Each arm of our quadcopter folds sideways by hand, through 132°. This piece is the fixed half of the joint; 1,200 a year.

Datum: arm's axis at the joint's face, x outward, z up. Inboard, a carbon tube 30 mm outside ends at x −11, with a 3 mm cross hole at x −31. The fold axis is an upright 8 mm pin at y 24. The moving half brings an eye, 26 mm high and 8.7 mm in radius, with a 1.6 mm washer on each side, and a round neck of 28 mm. A locking sleeve screws along a thread on the moving half, and covers both halves from x 15 outward. Its bore is a cone of 3° a side, 37 mm across at x 15 and narrower outward; on the pin's side it wedges on a pad of the moving half.

An 8 mm bundle of leads runs through lengthwise, centred at y 5.7. An antenna with an M6 foot sits at x −7.5, on top of the front arms and under the rear ones; a set screw shuts the hole on the other side. A rest is held by two M3 screws on the side at y −20, x −11.5, z ±13.

Lift bends the joint with 57 N m; at worst each end of the pin takes 1.6 kN. Rain and hosing.

The fork must hold a tube, a pin and a sleeve in line, so I mill it from 6061-T6 bar, and the pin's hole is reamed through both ears at once.

The ears are 7.3 mm thick, outside a 29.4 mm slot that takes eye, washers and 0.2 mm of play. Beside the hole at least 8 × 7.3 mm remains, so 1.6 kN gives 27 MPa.

A tongue reaches 27 mm past the joint's face, opposite the pin. Its outside follows the sleeve's 3° cone, so tightening the sleeve pulls the halves together.

The tube sits 34 mm deep in a 30.1 mm bore, which is slit over its inboard part and closed by two M3 screws. A third screw enters the tube's cross hole, so the pin stands upright. A 50 mm saw cuts the slit. The lead way is 20 mm wide, with its edge at the joint rounded to 2 mm against chafing.

CAD program (FreeCAD, mm):

```python
"""Hinge fork."""

import math

import FreeCAD as App
import Part
from FreeCAD import Vector

TUBE_D = 30
TUBE_SEAT_D = TUBE_D + 0.1
M3_CLEAR = 3.4
PIN_Y, PIN_D = 24, 8
FORK_L, KNUCKLE_L, KNUCKLE_W, KNUCKLE_H, EAR_R = 45, 18, 40, 44, 8
FORK_D, FORK_SEAT = 36, 11
SLOT_BACK, SLOT_SIDE = 9, 13
NYLON_T, HINGE_PLAY = 1.6, 0.2  # a washer on each side of the moving half's eye
CLAMP_LUG, CLAMP_SCREW_X, CLAMP_SCREW_Z = (14, 26.5), (-39, -27), -22.5
CLAMP_NOTCH = (4, 6)
FORK_SAW_D, FORK_SAW_AT, SLIT = 50, (-36, -36), 1.2
CABLE_BORE, CABLE_EDGE_R = 20, 2
LAND_W = 7
FORK_LAND = 18.5
FORK_KEY_X = -31
NECK_D = 28
LUG_H = 26
SLOT_H = LUG_H + 2 * NYLON_T + HINGE_PLAY
TONGUE_L, TONGUE_ROOT_L, TONGUE_ROOT_D, TONGUE_W = 27, 9.5, 39, 28
LOCK_TAPER = 3
LOCK_D = 35
SLEEVE_X = 15
SLEEVE_THREAD = (17.5, 38.5)
ANTENNA_X = -7.5
REST_SCREW_X = -11.5
REST_SCREW_Z = 13
INSIDE_R = 3.2


def polar(r, angle):
    return (r * math.cos(math.radians(angle)), r * math.sin(math.radians(angle)))


def rod(a, b, d, draft=0):
    """A round bar from a to b, d across at a."""
    way = Vector(*b) - Vector(*a)
    if not draft:
        return Part.makeCylinder(d / 2, way.Length, Vector(*a), way)
    return Part.makeCone(d / 2, d / 2 - way.Length * math.tan(math.radians(draft)), way.Length, Vector(*a), way)


def fork_socket_half(side):
    """One side of the socket's outline, from the lug's bottom up to the land."""
    r, half_w, bottom, corner_r = FORK_D / 2, CLAMP_LUG[0] / 2, -CLAMP_LUG[1], 1.5

    # The inside fillet between the lug's side and the circle
    fillet_y = half_w + INSIDE_R
    fillet_z = -math.sqrt((r + INSIDE_R) ** 2 - fillet_y ** 2)
    to_axis = math.degrees(math.atan2(-fillet_z, -fillet_y))
    mid_y, mid_z = polar(INSIDE_R, (180 + to_axis) / 2)
    end_y, end_z = polar(INSIDE_R, to_axis)
    corner_y, corner_z = polar(corner_r, -45)

    # A flat for a screw's head on top of a round clamp, with flanks that run into the circle.
    touch = math.degrees(math.atan2(FORK_LAND, LAND_W / 2) - math.acos(r / math.hypot(LAND_W / 2, FORK_LAND)))
    touch_y, touch_z = polar(r, touch)

    def at(y, z):
        return Vector(-FORK_L, side * y, z)

    return [
        Part.makeLine(at(0, bottom), at(half_w - corner_r, bottom)),
        Part.Arc(at(half_w - corner_r, bottom), at(half_w - corner_r + corner_y, bottom + corner_r + corner_z), at(half_w, bottom + corner_r)).toShape(),
        Part.makeLine(at(half_w, bottom + corner_r), at(half_w, fillet_z)),
        Part.Arc(at(half_w, fillet_z), at(fillet_y + mid_y, fillet_z + mid_z), at(fillet_y + end_y, fillet_z + end_z)).toShape(),
        Part.Arc(at(fillet_y + end_y, fillet_z + end_z), at(r, 0), at(touch_y, touch_z)).toShape(),
        Part.makeLine(at(touch_y, touch_z), at(LAND_W / 2, FORK_LAND)),
        Part.makeLine(at(LAND_W / 2, FORK_LAND), at(0, FORK_LAND)),
    ]


def fork_socket_section():
    return Part.Face(Part.Wire(fork_socket_half(1) + fork_socket_half(-1)[::-1]))


def knuckle_plan():
    z = -KNUCKLE_H / 2
    points = [(0, PIN_Y + EAR_R), (-6, PIN_Y + EAR_R), (-KNUCKLE_L, KNUCKLE_W / 2), (-KNUCKLE_L, -KNUCKLE_W / 2), (0, -KNUCKLE_W / 2), (0, PIN_Y - EAR_R)]
    sides = Part.makePolygon([Vector(x, y, z) for x, y in points])
    ear = Part.Arc(Vector(0, PIN_Y - EAR_R, z), Vector(EAR_R, PIN_Y, z), Vector(0, PIN_Y + EAR_R, z)).toShape()
    return Part.Face(Part.Wire(sides.Edges + [ear]))


def make_knuckle():
    knuckle = knuckle_plan().extrude(Vector(0, 0, KNUCKLE_H))
    edges = [
        e for e in knuckle.Edges
        if abs(e.CenterOfMass.y + KNUCKLE_W / 2) < 0.01 and abs(abs(e.CenterOfMass.z) - KNUCKLE_H / 2) < 0.01
    ]
    return knuckle.makeFillet(5, edges)


def lock_r(x):
    """The radius of the cone on which the sleeve meets tongue and pad."""
    return LOCK_D / 2 + 0.06 + (SLEEVE_X + SLEEVE_THREAD[0] - x) * math.tan(math.radians(LOCK_TAPER))


def make_tongue():
    root = rod((0, 0, 0), (TONGUE_ROOT_L, 0, 0), TONGUE_ROOT_D)
    lock = rod((1, 0, 0), (TONGUE_L, 0, 0), 2 * lock_r(1), LOCK_TAPER)
    neck = rod((-1, 0, 0), (TONGUE_L + 1, 0, 0), NECK_D + 0.2)
    width = Part.makeBox(TONGUE_L, 20, TONGUE_W, Vector(0, -26, -TONGUE_W / 2))
    return root.fuse(lock).common(width).cut(neck)


def fork_slot():
    slot = Part.makeBox(2 * SLOT_BACK, 30, SLOT_H, Vector(-SLOT_BACK, SLOT_SIDE, -SLOT_H / 2))
    return slot.makeFillet(INSIDE_R, [e for e in slot.Edges if e.BoundBox.XLength > 1])


def cable_mouth(part):
    """The edge of the cable way in the joint's face."""
    return [
        e for e in part.Edges
        if isinstance(e.Curve, Part.Circle) and abs(e.Curve.Radius - CABLE_BORE / 2) < 0.01 and e.Curve.Center.Length < 0.01
    ]


def saw_cut():
    x, z = FORK_SAW_AT
    r, y = FORK_SAW_D / 2, -SLIT / 2
    top, bottom = Vector(x, y, z + r), Vector(x, y, z - r)
    arc = Part.Arc(top, Vector(x + r, y, z), bottom).toShape()
    sides = Part.makePolygon([bottom, Vector(x - 40, y, z - r), Vector(x - 40, y, z + r), top])
    return Part.Face(Part.Wire([arc] + sides.Edges)).extrude(Vector(0, SLIT, 0))


CLAMP_NOTCH_X = sum(CLAMP_SCREW_X) / 2


def make_hinge_fork():
    socket = fork_socket_section().extrude(Vector(FORK_L - KNUCKLE_L, 0, 0))
    fork = make_knuckle().fuse(socket).fuse(make_tongue()).removeSplitter()
    fork = fork.cut(fork_slot())
    fork = fork.cut(rod((-FORK_L, 0, 0), (-FORK_SEAT, 0, 0), TUBE_SEAT_D))
    fork = fork.cut(rod((-FORK_L, 0, 0), (0, 0, 0), CABLE_BORE)).removeSplitter()
    fork = fork.makeFillet(CABLE_EDGE_R, cable_mouth(fork))

    cuts = [
        rod((-FORK_L, 0, 0), (0.5 - FORK_L, 0, 0), TUBE_SEAT_D + 1, 45),
        rod((FORK_KEY_X, 0, 0), (FORK_KEY_X, 0, FORK_LAND), 3),
        Part.makeBox(CLAMP_NOTCH[0], FORK_D, CLAMP_NOTCH[1], Vector(CLAMP_NOTCH_X - CLAMP_NOTCH[0] / 2, -FORK_D / 2, -CLAMP_LUG[1])),
        saw_cut(),
    ]
    for x in CLAMP_SCREW_X:
        cuts.append(rod((x, -10, CLAMP_SCREW_Z), (x, 0, CLAMP_SCREW_Z), M3_CLEAR))
        cuts.append(rod((x, 0, CLAMP_SCREW_Z), (x, 10, CLAMP_SCREW_Z), 3))
    cuts.append(rod((0, PIN_Y, -25), (0, PIN_Y, 25), PIN_D))
    cuts.append(rod((ANTENNA_X, 0, -25), (ANTENNA_X, 0, 25), 6))
    for z in (-REST_SCREW_Z, REST_SCREW_Z):
        cuts.append(rod((REST_SCREW_X, -KNUCKLE_W / 2, z), (REST_SCREW_X, 8 - KNUCKLE_W / 2, z), 3))
    for tool in cuts:
        fork = fork.cut(tool)
    return fork.removeSplitter()


result = make_hinge_fork()
Part.show(result)
```
